A blade brake's pad is bonded to a steel back with an M6 stud, 18 mm long, and needs a holder on the flat side of a steel swing arm. The stud's axis runs parallel to that side, 19.5 mm above it. Two thin nuts, 10 mm across flats and 3 mm high, grip the holder from both sides and set the pad's position as it wears. The pad presses with 200 N along the stud and is dragged sideways with 70 N. Dust and belt debris surround it. 300 are needed a year.

The 200 N act square on the holder at 19.5 mm height and try to fold it over. A flat plate 16 mm wide and 4 mm thick sees 200 × 19.5 / (16 × 4² / 6) = 91 MPa at its foot. At 2 mm it would reach 366 MPa and bend, so I stay at 4 mm in S235. The sideways drag works on the plate's wide direction and adds about 8 MPa.

The plate is laser-cut and welded to the arm by its lower edge. It is 27.5 mm high, with a plain 6.6 mm hole so that the stud slides freely while the nuts set it. The 16 mm width gives both nuts a full seat and leaves 4.7 mm of steel beside the hole.

Plate and two nuts take 10 mm of the stud, so the rest serves for adjustment. The seat of the nuts is kept free of paint.

The model, in FreeCAD:

```python
"""Brake shoe."""

import FreeCAD as App
import Part
from FreeCAD import Vector

CLEAR = {3: 3.4, 4: 4.5, 5: 5.5, 6: 6.6, 8: 9, 10: 11}
SIDE_Y = 290
PULLEY_W = 35
RING_END = SIDE_Y + 36
ARM_Y = 316
ARM_T = 8
TAB_T = 4
SHOE_W = 16
SHOE_HOLE = RING_END + PULLEY_W / 2 - ARM_Y - ARM_T

top = SHOE_HOLE + SHOE_W / 2
plate = Part.makeBox(SHOE_W, top, TAB_T, Vector(-SHOE_W / 2, 0, 0))
corners = [
    e for e in plate.Edges
    if abs(e.CenterOfMass.y - top) < 1e-6 and abs(e.CenterOfMass.z - TAB_T / 2) < 1e-6
]
plate = plate.makeFillet(2, corners)

hole = Part.makeCylinder(CLEAR[6] / 2, TAB_T + 2, Vector(0, SHOE_HOLE, -1))
result = plate.cut(hole)
Part.show(result)
```
